The upper arm and shin of a small humanoid each hold an actuator by its tail. This is the left-hand bracket for that.

Datum: middle of the actuator's axis; x toward its tail, z along the axis.

- Actuator case: tail end at x 30, width 20.14 in y, edges along z rounded 1.6, faces at z ±18.5. Screw pilots on the +z face at x 20, y ±7.2 and x 27.2, y 0, with a gear pin's seat at x 12.8, y 0; on the −z face at x 12.8 and 27.2, y ±7.2. A Ø15 hub stands 2 out of each face. A Ø20 disc turns from 2.55 outside each face.
- Next bracket: a flat web facing this one at x 36.5, with a Ø10 opening and Ø2.6 holes at y ±4, z ±8, joined for good.
- A lead's 7.8 × 4.5 plug, 6.8 long, has to pass the opening and come out on the −y side with the actuator in place.
- The screws alone shouldn't locate the actuator.
- Stall torque 1.67 N m; robot weight 17.7 N.
- 4,000 a year.

The plug's path sets the length. It has to get through the web and turn aside behind the tail, so I leave 5 mm between tail and web for its 4.5 mm. With 1.5 mm sheet that puts the web's outer face at x 36.5.

Two lips along the web bridge the same gap. They are 6.5 mm high over all, so the tail stands on them and the screws only have to hold it there. It meets them with its rounded corners, 0.09 mm short in bare metal, which is about the thickness of the coat. The lip on the −y side is parted by a 10 mm notch beside the 10 mm eye, and the plug leaves there.

Two cheeks, 37.4 mm apart inside, take the screws. They end 9.5 mm from the axis, clear of the hub, and pass 0.85 mm under the discs. The +z cheek's hole at x 12.8 takes no screw: a gear pin is seated behind it. A cheek's weakest row is at x 20, where an eye and two screw holes cross one cheek. If it carried the stall torque alone, it would see 1670 / 71 mm³ = 24 MPa. The web sees more. The stalled actuator tips on one lip, 9 mm off the middle, and pulls each cheek with 1670 / 9 / 2 = 93 N. Between lip and cheek the web is only 15 mm wide, and 93 N at 3.45 mm bends it to 93 × 3.45 / 5.6 mm³ = 57 MPa on average, still well under the alloy's typical yield of 193 MPa.

5052-H32 is laser-cut and folded, and the riveted face is left uncoated.

CAD program (CadQuery, mm):

```python
"""Servo mount. Left upper arm and shin. It holds a servo's tail, which stands on its lips, and the next bracket, a yoke, is riveted to its web.
With the servo in place, a lead's plug goes through the eye and out by the notch in the -y lip."""

import cadquery as cq

SHEET = 1.5  # this part's sheet
M2_CLEAR = 2.3
FORK_PLAY = 0.2  # on each side of a servo in its bracket, for the coat and the bends; the screws draw it shut
SERVO_TAIL = 30
CASE_FACE = 18.5  # from the middle to each screwing face
CASE_ROW, CASE_PITCH = 20, 7.2
DRIVEN_HOLES = [(CASE_ROW, -CASE_PITCH), (CASE_ROW, CASE_PITCH), (CASE_ROW + CASE_PITCH, 0)]
TAIL_HOLES = [(CASE_ROW + CASE_PITCH, y) for y in (-CASE_PITCH, CASE_PITCH)]
NECK_HOLES = [(CASE_ROW - CASE_PITCH, y) for y in (-CASE_PITCH, CASE_PITCH)]
IDLER_HOLES = NECK_HOLES + TAIL_HOLES
CHEEK = 21
CASE_FORK = CASE_FACE + FORK_PLAY
PLUG_WAY = (10, 5)  # the notch in a mount's lip, and the gap between its web and the servo's tail: a PH plug (7.8 x 4.5) passes
MOUNT_REACH = SERVO_TAIL + PLUG_WAY[1] + SHEET
WEB_HOLES = [(0, -14), (0, 14)]
LEAD_EYE_D, WEB_RIVET_AT = 10, (4, 8)  # a plug passes the eye, and the rivets keep 1.5 diameters from it
WEB_RIVET_HOLE_D = 2.6
MOUNT_EYE_D, MOUNT_LIP_HALF = 7.5, 16
BEND = 2 * SHEET  # outside radius of a bend; the inside radius is SHEET


def channel(plane, half, length, low_tip, high_tip):
    """A bent channel with its web at MOUNT_REACH and its flanges' outsides at -half and half, reaching back to x = low_tip and high_tip."""
    return (
        cq.Workplane(plane)
        .moveTo(low_tip, -half)
        .lineTo(MOUNT_REACH - BEND, -half)
        .tangentArcPoint((BEND, BEND))
        .lineTo(MOUNT_REACH, half - BEND)
        .tangentArcPoint((-BEND, BEND))
        .lineTo(high_tip, half)
        .lineTo(high_tip, half - SHEET)
        .lineTo(MOUNT_REACH - BEND, half - SHEET)
        .tangentArcPoint((SHEET, -SHEET))
        .lineTo(MOUNT_REACH - SHEET, BEND - half)
        .tangentArcPoint((-SHEET, -SHEET))
        .lineTo(low_tip, SHEET - half)
        .close()
        .extrude(length / 2, both=True)
    )


RIVET_HOLES = [(y, z) for y in (-WEB_RIVET_AT[0], WEB_RIVET_AT[0]) for z in (-WEB_RIVET_AT[1], WEB_RIVET_AT[1])]

half, lip_high = CASE_FORK + SHEET, MOUNT_REACH - SERVO_TAIL
web_plane = cq.Workplane("YZ", origin=(MOUNT_REACH, 0, 0))
side = (CHEEK - BEND) / 2  # middle of the strip that a lip's bend takes up

# Web and lips, with the notch in the -y lip
lips = (
    channel("XY", CHEEK / 2, 2 * MOUNT_LIP_HALF, SERVO_TAIL, SERVO_TAIL)
    .cut(cq.Workplane("XY").box(lip_high, BEND, PLUG_WAY[0]).translate((MOUNT_REACH - lip_high / 2, -side, 0)))
    .edges("|Y and <X")
    .fillet(1)
)

# Web and cheeks: the idler's cheek is square, the driven one round
fork = (
    channel("XZ", half, CHEEK, CASE_ROW - CHEEK / 2, CASE_ROW)
    .edges("|Z and <X")
    .fillet(1)
    .copyWorkplane(web_plane)
    .pushPoints([(-side, 0), (side, 0)])
    .rect(BEND, 2 * (half - BEND))
    .cutBlind(-SHEET)
)
driven_end = (
    cq.Workplane("XY", origin=(0, 0, CASE_FORK))
    .moveTo(CASE_ROW, -CHEEK / 2)
    .threePointArc((CASE_ROW - CHEEK / 2, 0), (CASE_ROW, CHEEK / 2))
    .close()
    .extrude(SHEET)
)
mount = fork.union(driven_end).union(lips)

# Eye, rivet holes and screw holes in the web
mount = (
    mount.copyWorkplane(web_plane)
    .circle(LEAD_EYE_D / 2)
    .pushPoints(RIVET_HOLES)
    .circle(WEB_RIVET_HOLE_D / 2)
    .pushPoints(WEB_HOLES)
    .circle(M2_CLEAR / 2)
    .cutBlind(-SHEET)
)

# Eye and screw holes in each cheek
for way, holes in ((1, DRIVEN_HOLES + [(CASE_ROW - CASE_PITCH, 0)]), (-1, IDLER_HOLES)):
    mount = (
        mount.copyWorkplane(cq.Workplane("XY", origin=(0, 0, way * half)))
        .pushPoints([(CASE_ROW, 0)])
        .circle(MOUNT_EYE_D / 2)
        .pushPoints(holes)
        .circle(M2_CLEAR / 2)
        .cutBlind(-way * SHEET)
    )

result = mount
```
